- Holds a servo motor beside a ball screw that it drives through a toothed belt.
- Datum: the back face of the slide's plate, on which the part sits. The screw's axis lies 43 mm beyond that face, on the plate's other side; the motor's axis must lie parallel to it, 90 mm from it.
- The motor can be moved 4 mm toward the plate to free the belt, and 2 mm away to tension it.
- Motor: flange 60 mm square, pilot 50 mm, four M5 screws on a 70 mm circle.
- The plate has four M5 clearance holes, 16 mm apart along the axis and 44 mm across. The nearer pair lies 36 mm behind the motor's face.
- Belt pull: up to 200 N, 30 mm in front of the motor's face.
- 24 a year, in clean dry air.

A foot on the plate and a wall for the motor make an angle, so the part is sawn from 80 × 80 × 12 mm aluminium angle, 72 mm wide. Only the holes and slots need milling; the belt forgives what a direct coupling wouldn't.

The motor's axis stands 47 mm above the foot's face. Pushed in by 4 mm, the flange clears the foot by 1 mm; drawn out by 2 mm, it ends 1 mm inside the wall's edge. An 80 mm leg is therefore just enough.

The pilot runs in a slot 50.2 mm wide and the screws in slots of 5.5 mm, all with 6 mm of travel, so the motor stays in line while the belt is set. Beside the pilot slot 21.8 mm of wall remain. There 200 N at 24 mm from the wall's middle gives about 9 MPa. The foot has four M5 threads, as the screws come through the plate.

The part in FreeCAD (millimetres):

```python
"""Belt bracket. The motor's pilot and screws slide in slots."""

import math
import FreeCAD as App
import Part
from FreeCAD import Vector


def grid(us, vs):
    return [(u, v) for u in us for v in vs]


def both(value):
    return (-value, value)


def polar(radius, count, start=0):
    turns = [math.radians(start + 360 * k / count) for k in range(count)]
    return [(radius * math.cos(t), radius * math.sin(t)) for t in turns]


M5_CLEAR = 5.5
MOTOR_PILOT = 50
MOTOR_SCREWS = polar(35, 4, 45)
BRACKET_T = 12
BRACKET_AXIS = 47
BRACKET_W = 72
BRACKET_SIDE = 80
BRACKET_SCREWS = grid((-52, -36), both(22))
BELT_SETTING = (-4, 2)  # the motor slides so far to free and to tension its belt


def on(points, z):
    return [Vector(x, y, z) for x, y in points]


def bore(points, d, depth):
    return [Part.makeCylinder(d / 2, depth, p - Vector(0, 0, depth)) for p in points]


BRACKET_SECTION = [(BRACKET_T, 0), (BRACKET_T, BRACKET_SIDE), (0, BRACKET_SIDE), (0, BRACKET_T), (BRACKET_T - BRACKET_SIDE, BRACKET_T), (BRACKET_T - BRACKET_SIDE, 0)]


def bracket_angle(width):
    """One leg lies on z = 0; the motor's flange bears on x = 0 and its shaft points toward +x."""
    points = [Vector(x, -width / 2, z) for x, z in BRACKET_SECTION]
    side = Part.Face(Part.makePolygon(points + points[:1]))
    return side.extrude(Vector(0, width, 0))


def belt_slot(y, z, width):
    r = width / 2
    low, high = [BRACKET_AXIS + z + setting for setting in BELT_SETTING]
    slot = Part.Wire([
        Part.Arc(Vector(0, y + r, high), Vector(0, y, high + r), Vector(0, y - r, high)).toShape(),
        Part.LineSegment(Vector(0, y - r, high), Vector(0, y - r, low)).toShape(),
        Part.Arc(Vector(0, y - r, low), Vector(0, y, low - r), Vector(0, y + r, low)).toShape(),
        Part.LineSegment(Vector(0, y + r, low), Vector(0, y + r, high)).toShape(),
    ])
    return Part.Face(slot)


BELT_SLOTS = [(0, 0, MOTOR_PILOT + 0.2)] + [(*p, M5_CLEAR) for p in MOTOR_SCREWS]

bracket = bracket_angle(BRACKET_W)
bracket = bracket.cut(bore(on(BRACKET_SCREWS, BRACKET_T), 5, BRACKET_T))
for slot in BELT_SLOTS:
    bracket = bracket.cut(belt_slot(*slot).extrude(Vector(BRACKET_T, 0, 0)))

result = bracket
Part.show(result)
```
